- A trim piece in a second colour that covers a toy robot's waist, belly and throat.
- Datum: centre line and floor; depths are forward from the body's side seam.
- It lies on the front shell, which is about 24 mm deep at height 83, 27 at 99, 28 at 116 and 23 at 135. Half widths are about 32, 34 and 40 mm at the first three.
- The shell offers 3.1 mm holes at 14 mm either side, height 86.5, and 9 mm either side, height 132.
- The pelvis ends at height 81.5.
- Chest armour covers part of it, with 1.9 mm between armour and shell. Bare areas: the waist below 95, a belly triangle with a rounded top at 110, and a V at the throat above 125.
- It should look mechanical, and must not be prised off by a child.
- 100,000 a year.

Waist and belly show as one area and the throat as another, but a strip under the armour can join them. One ABS moulding in its own colour then replaces two pieces and any masking.

The wall is 1.6 mm, which leaves 0.15 mm to shell and armour in the 1.9 mm gap. The waist band runs from seam to seam; between heights 103 and 124 the panel is only about 19 mm wide either side. The armour traps that strip, which helps the glue against prying.

Four pegs, 2.85 mm at the tip, locate it in the shell's holes. All relief stops at the armour's edge: a raised belly plate, two overlapping ovals, a grille with three bars and two round studs. The ovals would be 3.9 mm thick in the middle, so a pocket behind them brings that to 2.5 mm against sink marks. Flanks have draft for a straight pull, also where the relief ends along the armour's edge. A plain cut there would leave flanks up to 2.3 mm high parallel to the pull, which would drag in the mould; at 1° the relief narrows toward the front, by 0.04 mm over that height.

The model, in build123d:

```python
"""Belly panel. Waist band, belly plate and collar in one."""

import math
from functools import cache
from build123d import *

FRONT, REAR = -1, 1  # the two sides of the seam, which is the plane y = 0
WALL = 1.6
GAP = 0.15  # between a trim piece and what it lies on
GATE_ROOM = 0.5  # over what is left of a mould's gate
LAYER = WALL + GAP
DRAFT, PIN_DRAFT = 1.0, 0.7
LEAD = 0.4  # the chamfer that leads a pin, journal or spigot into its hole
FAR = 50  # beyond the skin, front or back
TORSO = ((2.9, 3), (77, 32.6, 24.8, 25), (83, 33.4, 25.5, 25.7), (91, 34.4, 26.9, 26.7), (99, 36.2, 28.8, 27.6), (107, 40.2, 30, 28.2),
         (116, 41.8, 30, 28.2), (127, 39.8, 28, 26.8), (134.5, 34.6, 25.3, 24.2), (139.3, 26.3, 22.6, 21.6), (145.5, 19, 18.7, 18))
BELT_Z = 81.5
ARMOUR = ((0, 117.5, 15), (21, 94.8, 7), (30.5, 94.8, 9), (46, 105), (46, 141.2), (23, 141.2), (11, 124.6, 19))
BELLY = ((40, BELT_Z + GATE_ROOM), (40, 103), (19.5, 103, 2), (18.5, 124, 5), (23.8, 139.4))
BELLY_PLATE = ((16.8, 82.7), (12.4, 90, 9), (19, 104), (12, 113))
OVALS = ((96.8, 1.6), (99.6, 2.3))  # lower edge, height over the panel
GRILLE, GRILLE_RIBS = ((10, 85, 1), (9.3, 95.2, 8.2)), (87, 89.8, 92.6)
STUD, STUD_D, STUD_Y = (29.7, 90.4), 8, -23
BOSS_D = 5
PEG_D = 3
BELLY_PEGS = ((14, 86.5), (9, 132))


def tan(degrees):
    return math.tan(math.radians(degrees))


def at(spot, y):
    return Vector(spot[0], y, spot[1])


def pair(*spots):
    """Spots on the robot's left, and their twins on its right."""
    return [(side * s[0], *s[1:]) for s in spots for side in (1, -1)]


def symmetric(*half):
    """A whole outline from its +x half, listed from the bottom up."""
    return (*half, *((-p[0], *p[1:]) for p in half[::-1] if p[0]))


def oblong(x0, z0, x1, z1, r=0):
    return (x0, z0, r), (x1, z0, r), (x1, z1, r), (x0, z1, r)


def path(outline, grow=0.0):
    """Lines (two points) and arcs (three) round an outline of corners (x, z, radius), grown outward."""
    points = [Vector(*p[:2]) for p in outline]
    hand = math.copysign(1, sum(a.cross(b).Z for a, b in zip(points, points[1:] + points[:1])))
    corners = []
    for k, p in enumerate(points):
        u, v = (p - points[k - 1]).normalized(), (points[(k + 1) % len(points)] - p).normalized()
        turn = math.atan2(u.cross(v).Z, u.dot(v))
        out = Vector(u.Y + v.Y, -u.X - v.X).normalized() * hand
        p, r = p + out * (grow / math.cos(turn / 2)), outline[k][2] if len(outline[k]) > 2 else 0
        if r:
            r = max(r + grow * math.copysign(1, turn * hand), 0.15)
            leg = r * math.tan(abs(turn) / 2)
            corners.append([p - u * leg, p + (v - u).normalized() * (r / math.cos(turn / 2) - r), p + v * leg])
        else:
            corners.append([p])
    runs = []
    for corner, following in zip(corners, corners[1:] + corners[:1]):
        runs += [corner] * (len(corner) > 1) + [[corner[-1], following[0]]]
    return [[(p.X, p.Y) for p in run] for run in runs]


def contour(outline, y, grow=0.0):
    return Wire([(Edge.make_line if len(run) == 2 else Edge.make_three_point_arc)(*(at(p, y) for p in run)) for run in path(outline, grow)])


def prism(outline, y0, y1, grow=0.0, draft=DRAFT):
    """An outline in the x-z plane drawn out from y0 to y1; it narrows on the way by the draft."""
    if not draft:
        return Solid.extrude(Face(contour(outline, y0, grow)), (0, y1 - y0, 0))
    return Solid.make_loft([contour(outline, y0, grow), contour(outline, y1, grow - abs(y1 - y0) * tan(draft))], ruled=True)


def post(spot, d, y0, y1, draft=PIN_DRAFT):
    """A round post or core pin along y, d across at y0; it narrows toward y1 by the draft."""
    base, length = Plane(at(spot, y0), x_dir=(0.6, 0, 0.8), z_dir=(0, y1 - y0, 0)), abs(y1 - y0)
    return Solid.make_cone(d / 2, d / 2 - length * tan(draft), length, base) if draft else Solid.make_cylinder(d / 2, length, base)


def nosed(spot, d, y0, y1, draft=PIN_DRAFT, lead=LEAD):
    """A post whose tip at y1 is chamfered."""
    shank = post(spot, d, y0, y1, draft)
    return shank.chamfer(lead, None, [min(shank.edges().filter_by(GeomType.CIRCLE), key=lambda rim: abs(rim.arc_center.Y - y1))])


def block(x0, x1, y0, y1, z0, z1):
    return Solid.make_box(abs(x1 - x0), abs(y1 - y0), abs(z1 - z0), Plane((min(x0, x1), min(y0, y1), min(z0, z1))))


def both(first, *others):
    """What several solids have in common."""
    for other in others:
        first = Compound(first.intersect(other).solids())
    return first


def less(first, *others):
    return Compound(first.cut(*others).solids())


@cache
def sections(shape, side, inset, count=22):
    """Even sections (z, x0, x1, depth, lean) on a fair curve through a smooth body's rows, moved inward by inset."""
    rows = [(r[0], r[1] - (r[4:] or (0,))[0], r[1] + (r[4:] or (0,))[0], r[2 if side == FRONT else 3]) for r in shape[1:]]
    steps = [math.hypot(b[0] - a[0], max(abs(v - u) for u, v in zip(a[1:], b[1:]))) for a, b in zip(rows, rows[1:])]
    rates = [[(v - u) / h for u, v in zip(a, b)] for a, b, h in zip(rows, rows[1:], steps)]
    inner = [[(p * k + q * h) / (h + k) for p, q in zip(a, b)] for a, b, h, k in zip(rates, rates[1:], steps, steps[1:])]
    slopes = [[1.5 * p - 0.5 * q for p, q in zip(rates[0], inner[0])], *inner, [1.5 * p - 0.5 * q for p, q in zip(rates[-1], inner[-1])]]
    out = []
    for i in range(count):
        s, k = i * sum(steps) / (count - 1), 0
        while k < len(steps) - 1 and s > steps[k]:
            s, k = s - steps[k], k + 1
        t, h = s / steps[k], steps[k]
        ends = list(zip(rows[k], rows[k + 1], slopes[k], slopes[k + 1]))
        z, *reach = [(1 + 2 * t) * (1 - t) ** 2 * a + t * (1 - t) ** 2 * h * p + t * t * (3 - 2 * t) * b + t * t * (t - 1) * h * q
                     for a, b, p, q in ends]
        rise, *spread = [6 * t * (1 - t) * (b - a) / h + (1 - t) * (1 - 3 * t) * p + t * (3 * t - 2) * q for a, b, p, q in ends]
        slants = [v / rise for v in spread]
        mean = sum(slants) / 3
        shift = inset * mean / math.hypot(1, mean)
        left, right, depth = (v + m * shift - inset * math.hypot(1, m) for v, m in zip(reach, slants))
        out.append((z + shift, -left, right, depth, tan(1.5) * depth * min(math.hypot(1, slants[1]), 4)))
    return out


def half_section(z, x0, x1, depth, lean, full, side):
    """A curve from seam to seam, between an ellipse (full = 2) and a box; it leans in from the seam for draft."""
    points = []
    for k in range(11):
        c, s = math.cos(k * math.pi / 10), abs(math.sin(k * math.pi / 10)) * (k < 10)
        size = (abs(c) ** full + s ** full) ** (1 / full)
        points.append(Vector((x0 + x1) / 2 + ((x1 - x0) / 2 - lean * s / size) * c / size, side * depth * s / size, z))
    return Edge.make_spline(points, [Vector(-lean, way * side * depth, 0) * (math.pi / 10) for way in (1, -1)], parameters=list(range(11)),
                            scale=False)


@cache
def hull(shape, side, inset=0.0):
    """The half of a smooth body on one side of the seam, with its skin moved inward by inset."""
    skin = Shell.make_loft([Wire([half_section(*row, shape[0][side == REAR], side)]) for row in sections(shape, side, inset)]).face()
    edges = skin.edges().sort_by(Axis.Z)
    chords = [Edge.make_line(edge @ 0, edge @ 1) for edge in (edges[0], edges[3])]
    flats = [Face(Wire(rim)) for rim in ([edges[0], chords[0]], [edges[3], chords[1]], [edges[1], chords[0], edges[2], chords[1]])]
    return Solid(Shell([skin, *flats])).fix()


def skin_y(shape, side, spot, inset=0.0):
    """Where a smooth body's skin lies at (x, z)."""
    rows, full = sections(shape, side, inset, 90), shape[0][side == REAR]
    a, b = next((two for two in zip(rows, rows[1:]) if two[1][0] >= spot[1]), rows[-2:])
    t = min(max((spot[1] - a[0]) / (b[0] - a[0]), 0), 1)
    _, x0, x1, depth, lean = (u + (v - u) * t for u, v in zip(a, b))
    share = 1
    for _ in range(3):
        share = max(1 - abs((2 * spot[0] - x0 - x1) / (x1 - x0 - 2 * lean * share)) ** full, 0.01) ** (1 / full)
    return side * depth * share


def bevelled(shape, side, outline, *levels):
    """A cutter along y whose flank is bevelled where it passes a smooth body's skin. Levels (inset, grow) run from the inside out."""
    def ring(grow, depth):
        edges = []
        for run in path(outline, grow):
            flat = (Edge.make_line if len(run) == 2 else Edge.make_three_point_arc)(*(at(p, 0) for p in run))
            edges.append(Edge.make_spline([at((p.X, p.Z), depth((p.X, p.Z))) for p in (flat @ (k / 3) for k in range(4))], parameters=[0, 1, 2, 3]))
        return Wire(edges)
    rings = [ring(grow, lambda spot: skin_y(shape, side, spot, inset)) for inset, grow in levels]
    ease = math.copysign(0.3, levels[-1][1] - levels[0][1])
    return Solid.make_loft([ring(levels[0][1] - ease, lambda spot: -side), *rings, ring(levels[-1][1] + ease, lambda spot: side * FAR)], ruled=True)


def boss(spot, y, side, d=BOSS_D, shape=post):
    """A boss that is d across at its tip y and grows toward the wall on that side."""
    return shape(spot, d + 2 * abs(side * FAR - y) * tan(PIN_DRAFT), side * FAR, y)


def groove(shape, outline, depth=0.6, inset=0.0, flare=0.5):
    """A cutter that sinks an outline into a smooth body's front, with flanks that open by flare."""
    cutter = bevelled(shape, FRONT, outline, (inset + depth + 0.2, 0), (inset - 0.2, flare)) if flare else prism(outline, 1, -FAR, draft=0)
    return less(cutter, hull(shape, FRONT, inset + depth))


def pegs(shape, spots, root, tip):
    """Pegs that grow from the inside of a trim piece, whose wall lies at the inset root."""
    return both(Compound([boss(s, skin_y(shape, FRONT, s, tip), FRONT, PEG_D - 0.15, nosed) for s in spots]), hull(shape, FRONT, root))


def oval(bottom):
    return symmetric((0, bottom - 3.4, 19), (17.5, bottom + 7.6, 2), (0, 118, 8))


with BuildPart() as relief:
    add(both(hull(TORSO, FRONT, -1), bevelled(TORSO, FRONT, symmetric(*BELLY_PLATE), (0.3, 0.6), (-1.3, -0.8))))
    for bottom, height in OVALS:
        add(both(hull(TORSO, FRONT, -height), bevelled(TORSO, FRONT, oval(bottom), (0.6 - height, 0), (-0.2 - height, -0.6))))
    bars = [Solid.make_cylinder(1.3, 30, Plane((-15, skin_y(TORSO, FRONT, (0, z), 0.45), z), z_dir=(1, 0, 0))) for z in GRILLE_RIBS]
    add(less(groove(TORSO, symmetric(*GRILLE), 0.85, -1, 0.9), *bars), mode=Mode.SUBTRACT)
    # ends the relief 0.6 outside the armour's outline at y = -30, the belly's skin; the cutter widens toward the front for draft
    add(prism(symmetric(*ARMOUR), -FAR, 2, 0.6 + (FAR - 30) * tan(DRAFT)), mode=Mode.SUBTRACT)
with BuildPart() as panel:
    add(hull(TORSO, FRONT))
    add(relief.part)
    for s in pair(STUD):
        add(post(s, STUD_D + 0.5, -5, STUD_Y))
        add(post(s, STUD_D - 1.8, STUD_Y, STUD_Y + 1, 35), mode=Mode.SUBTRACT)
        add(Solid.make_sphere(2.3, Plane(at(s, STUD_Y + 1.2), z_dir=(0, -1, 0)), angle1=0))
    add(prism(symmetric(*BELLY), -FAR, 1, FAR * tan(DRAFT)), mode=Mode.INTERSECT)
    add([hull(TORSO, FRONT, WALL), block(-30, 30, -13, 2, 130, 145)], mode=Mode.SUBTRACT)
    add([post(s, STUD_D - 3, -1, STUD_Y + 2.4) for s in pair(STUD)], mode=Mode.SUBTRACT)
    add(both(hull(TORSO, FRONT, 0.2), prism(oblong(-8, 100.5, 8, 108, 3), -1, -FAR, 0.4)), mode=Mode.SUBTRACT)  # cores out the ovals
    add(pegs(TORSO, pair(*BELLY_PEGS), WALL / 2, LAYER + WALL + 0.8))

result = panel.part
```
